Dust must not leak between a small vacuum bin and its hinged lid. Design the seal.

Measured from the bin's outer edge inward, the rim is 1.8 mm wide. Its outline is 115 by 90 mm with corner radii of 10 mm, except for one of 25 mm at the front left. Closed, the lid's flat underside lies 1.0 mm above the rim. Finger wells stand down from the lid; their root radius begins 3.5 mm in from the edge at the nearest. The lid swings up on a hinge along one 115 mm side, so the seal must stay with one of the two parts.

A light plastic clip holds the lid, and suction of up to 20 kPa then pulls it down harder. Fine dry dust, thousands of openings, now and then a rinse under the tap. 200,000 a year.

A light clip cannot squeeze solid rubber all round a 115 by 90 mm rim, so the seal is soft foam, with closed cells that keep out the dust and the water of a rinse. It is cut 1.5 mm thick and closes to 1.0 mm, a third of its height. That takes up some warp in the two mouldings.

When the suction comes on, it pulls the lid down with 203 N, over roughly 700 mm² of rim. That is about 0.3 MPa, which presses the foam nearly flat at the front and tightens the joint just when it matters. Along the hinged side the hinge holds the lid up, so the foam there stays at about 1.0 mm, still squeezed by a third.

The ring is 3.4 mm wide, almost twice the rim's width. It can sit a little off, or the hinge can have play, and the rim still lands on foam. It ends where the root of the finger wells begins. It is bonded to the lid, where dust falls off it and the rim can be wiped clean.

A flat ring is cut from sheet in one stroke of a steel-rule die.

CAD program (CadQuery, mm):

```python
"""Lid seal. x runs to the right and y to the front.

The bin's outer edge runs from x = -91 to 24 and from y = 48, the hinged side, to 138.
The seal is drawn uncompressed; its upper face, at z = 1.5, is bonded to the lid.
"""

import cadquery as cq

bin_x = (-91, 24)
bin_y = (48, 138)
bin_corners = (10, 10, 10, 25)


def cornered(bounds, radii, inset=0):
    """A rectangle whose corners, anticlockwise from the rear left, have these radii."""
    x0, x1, y0, y1 = bounds
    x0, x1, y0, y1 = x0 + inset, x1 - inset, y0 + inset, y1 - inset
    a, b, c, d = (r - inset for r in radii)
    return (
        cq.Workplane("XY")
        .moveTo(x0 + a, y0)
        .lineTo(x1 - b, y0)
        .tangentArcPoint((x1, y0 + b), relative=False)
        .lineTo(x1, y1 - c)
        .tangentArcPoint((x1 - c, y1), relative=False)
        .lineTo(x0 + d, y1)
        .tangentArcPoint((x0, y1 - d), relative=False)
        .lineTo(x0, y0 + a)
        .tangentArcPoint((x0 + a, y0), relative=False)
        .close()
    )


lid_seal_t = 1.5
lid_seal_w = 3.5


def bin_plan(inset=0):
    return cornered((*bin_x, *bin_y), bin_corners, inset)


result = (
    bin_plan(0.1)
    .extrude(lid_seal_t)
    .cut(bin_plan(lid_seal_w).extrude(lid_seal_t))
)
```
